In a turn, a crawler's track is pushed sideways off its wheels. Nylon horns of 38 mm diameter, one every 120 mm inside the slats, must be held between the two side plates of the track frame, which stand 61 mm apart; this piece lines one plate. Lengths run from the idler's axis, heights from the slats' inner face. The lower run is straight from 0 to 1,560, and the horns are 38 high. The plate starts at height 26. Tubular bosses of 40 mm cross at height 73, at 300, 540, 780, 1,020 and 1,260. Eight M5 fixings sit at height 49, at 60, 180, 420, 660, 900, 1,140, 1,380 and 1,500; all but that at 660 can slide 4 mm either way lengthwise. Side load is about 80 N a horn, in muddy sea water. Four are needed this year.

Nylon sliding on aluminium in grit would wear both, so the lining is acetal, which slides wet and does not rot. I cut it by laser from 10 mm sheet. Two such rails leave 41 mm between them, 1.5 mm to each side of a horn.

The rail runs from 30 to 1,530, nearly the whole straight run. It is 54 mm high and starts 7 mm above the slats, so a horn lies 31 mm deep in the channel. Its ends are rounded to 12 mm. Five round notches of 46 mm diameter in the top edge clear the bosses by 3 mm.

The screws are countersunk, so that no head stands into the channel. Acetal grows with warmth and water, by some 3 mm at the far end. The rail's own holes are therefore plain and round, and it relies on the sliding fixings: clamped at 660, it grows both ways from there.

The part in build123d (millimetres):

```python
"""Wear rail. y runs from the idler's axis; z = 0 lies 39 below the slats' inner face, under the slats' bolt heads."""

import math
from collections import namedtuple
from build123d import *

UP = (Align.CENTER, Align.CENTER, Align.MIN)
X = Vector(1, 0, 0)
CLEAR = {3: 3.4, 4: 4.5, 5: 5.5, 6: 6.6, 8: 9, 10: 11, 12: 13.5, 14: 14.5}
SUNK_HEAD = 2.24  # ISO 10642, in diameters
Holes = namedtuple("Holes", "points along d depth pitch blind reamed sunk", defaults=[0])


def plain(points, along, d, depth, reamed=False, sunk=0):
    return Holes(points, along, d, depth, 0, False, reamed, sunk)


BELT_PITCH = 20
BELT_TEETH = 216
BELT_T = 8
TOOTH_H = 5
CORD_OVER_LAND = 1.41
WHEEL_TEETH = 60
PITCH_R = WHEEL_TEETH * BELT_PITCH / (2 * math.pi)
LAND_R = PITCH_R - CORD_OVER_LAND
TIP_R = LAND_R - TOOTH_H
BACK_R = TIP_R + BELT_T
WHEELBASE = (BELT_TEETH - WHEEL_TEETH) * BELT_PITCH / 2
SLAT_H = 33
FLANGE_BOLT = {6: (14, 10, 6), 8: (18, 13, 8)}  # DIN 6921: flange, across flats, height
AXLE_Z = BACK_R + SLAT_H + FLANGE_BOLT[6][2]
ROAD_Y = [WHEELBASE / 2 + 240 * k for k in range(-2, 3)]
ROAD_D = 130
ROAD_Z = AXLE_Z - TIP_R + ROAD_D / 2
WEAR_Y, WEAR_Z, WEAR_T, WEAR_CORNER, WEAR_NOTCH = (30, WHEELBASE - 30), (46, 100), 10, 12, 46  # a rail inside each plate guides the whole lower run, up to idler and sprocket
WEAR_SCREWS = [(y, 88) for y in (WEAR_Y[0] + 30, *[y - 120 for y in ROAD_Y], ROAD_Y[-1] + 120, WEAR_Y[1] - 30)]
WEAR_HOLES = [plain([(-WEAR_T / 2, y, z) for y, z in WEAR_SCREWS], X, CLEAR[5], WEAR_T, sunk=SUNK_HEAD * 5)]  # the heads lie flush, out of the horns' way


def drill(tables):
    """Cuts holes into the part that is being built. A blind thread is drilled three pitches deeper."""
    for h in tables:
        with Locations(*[Plane(p, z_dir=h.along) for p in h.points]):
            Cylinder(h.d / 2, h.depth, align=UP, mode=Mode.SUBTRACT)
            if h.sunk:
                Cone(h.sunk / 2, 0, h.sunk / 2, align=UP, mode=Mode.SUBTRACT)
            if h.blind:
                core, deep = (h.d - h.pitch) / 2, h.depth + 3 * h.pitch
                Cylinder(core, deep, align=UP, mode=Mode.SUBTRACT)
                with Locations((0, 0, deep)):
                    Cone(core, 0, core / math.tan(math.radians(59)), align=UP, mode=Mode.SUBTRACT)


with BuildPart() as rail:
    with BuildSketch(Plane.YZ):
        with Locations((sum(WEAR_Y) / 2, sum(WEAR_Z) / 2)):
            RectangleRounded(WEAR_Y[1] - WEAR_Y[0], WEAR_Z[1] - WEAR_Z[0], WEAR_CORNER)
        with Locations(*[(y, ROAD_Z) for y in ROAD_Y]):
            Circle(WEAR_NOTCH / 2, mode=Mode.SUBTRACT)
    extrude(amount=WEAR_T / 2, both=True)
    drill(WEAR_HOLES)

result = rail.part
```
